We need a threaded anchor for M6 screws that come up from outside through the bottom of a small survey boat. There are 14 in a boat, so 1,400 a year. Take the hull's outer face as zero, inward positive. The plastic hull is 4 mm thick, with a 4 mm aluminium backing plate bonded inside it; both have a 10.3 mm hole. Outside lies a 1.5 mm rubber gasket, which must end up 1.2 mm thick under the metal fitting. The screws reach 8 to 9 mm past the fitting's face.

A tray passes 19 mm inside the zero face, and the nearest anchors are 28 mm apart. A 20 kg instrument may hang on six of them; at 2 g, if only two carry it, each takes 200 N. The water is fresh or salt, and none may enter, even with the screw out.

The screw hole must not be a way into the boat, so the thread is blind: 11 mm of M6, drilled to 13 mm in a 16 mm long body, which leaves 3 mm closed, less the drill's point: at 118° that is 1.5 mm deep, so 1.5 mm stays at the middle, still watertight. Stainless 316 stands salt water, and the part is round, so it is turned from bar.

The body is 10 mm across, to enter the 10.3 mm hole with room for adhesive. A 20 mm flange, 2 mm thick, bears on the backing plate and takes the pull in metal. The neck below it is 1.2 + 4 + 4 = 9.2 mm long. It therefore stands 1.2 mm proud of the hull, and the fitting clamps on steel while the gasket keeps its set thickness. The plastic is not crushed. The top lies 14.8 mm inside the hull's face, 4 mm under the tray. Both ends are chamfered 0.4 mm.

CAD program (build123d, mm):

```python
"""Hull insert. Bonded in from inside. Its thread is blind, and a bolt clamps metal on its neck, which leaves the gasket its set thickness. z = 0 is the neck's outer end, 1.2 mm outside the hull's face, and z runs inward."""

from build123d import *

WALL = 4
THICK_PLATE_T = 4
GASKET_SET = 1.2
INSERT_D = 10
INSERT_FLANGE_D = 20
INSERT_FLANGE_T = 2
INSERT_H = 16
INSERT_THREAD = 11
INSERT_NECK = GASKET_SET + WALL + THICK_PLATE_T


def disc(d, z=0):
    return Face(Wire.make_circle(d / 2, Plane.XY.offset(z)))


with BuildPart() as insert:
    extrude(disc(INSERT_D), INSERT_H)
    chamfer(insert.edges().filter_by(GeomType.CIRCLE), 0.4)
    extrude(disc(INSERT_FLANGE_D, INSERT_NECK), INSERT_FLANGE_T)
    extrude(disc(6), INSERT_THREAD, mode=Mode.SUBTRACT)  # M6
    extrude(disc(5), INSERT_THREAD + 2, mode=Mode.SUBTRACT)

result = insert.part
```
